A battery bay in the deck of a 50 t cart is closed by a loose steel plate, 900 mm square and 20 mm thick, which must carry loads like the deck round it. Design the stiffener under this plate; four of them lie side by side, the middle ones 220 mm apart and the outer ones 210 mm further out. The bay is 912 mm long inside, with supports that stand 30 mm in from each end at any height wanted. The battery's lid lies 78 mm below the plate and must never be touched. Nor must the terminal covers and plugs on it: they rise to 49 mm below the plate, in two rows 36 mm wide that run along the stiffeners, 250 mm to either side of the plate's middle. The battery's four lifting lugs must stay clear too: they rise to 40 mm below the plate, from 365 mm outward on either side of its middle. One foot of a machine, 200 x 200 mm with 123 kN, may stand at mid-length and is shared by two neighbouring stiffeners. 120 are needed a year.

Height is scarce: every millimetre of rib comes off the gap to the battery.

A solid flat bar, 40 mm wide and 60 mm high, packs the most steel into that height and is only sawn to length. At 890 mm it leaves 11 mm at each end of the bay and rests 19 mm on each support.

Two ribs with 420 mm of the plate above them have a second moment of about 6.6 million mm⁴. The foot gives 61.5 kN × (435 - 50) mm = 23.7 kN m, so the ribs' lower edge bears about 200 MPa. S235 would have little left; S355 has a fair reserve. The sag is near 1.2 mm, and about 17 mm remain above the battery's lid. The terminal covers and plugs reach higher than the ribs' lower edge, but stand between the ribs, 32 mm clear of the outer ones. So do the lifting lugs, but they stand outside the outer ribs, 25 mm clear. A foot right over one rib loads it more than its neighbours, which a proof load should cover.

The model, in FreeCAD:

```python
"""Hatch rib. Its face at z = 0 is welded under the plate, and z points down in the cart.

The ribs key the hatch: a quarter turn wrong they stand on higher ledges along the bay's other two sides. The plate then stands 60 proud, and the ribs stay 50 above the battery's terminal covers.
"""

import FreeCAD as App
import Part
from FreeCAD import Vector

HATCH = 900
HATCH_RIB = (HATCH - 10, 40, 60)


def flat_bar(length, width, height):
    return Part.makeBox(length, width, height, Vector(-length / 2, -width / 2, 0))


result = flat_bar(*HATCH_RIB)
Part.show(result)
```
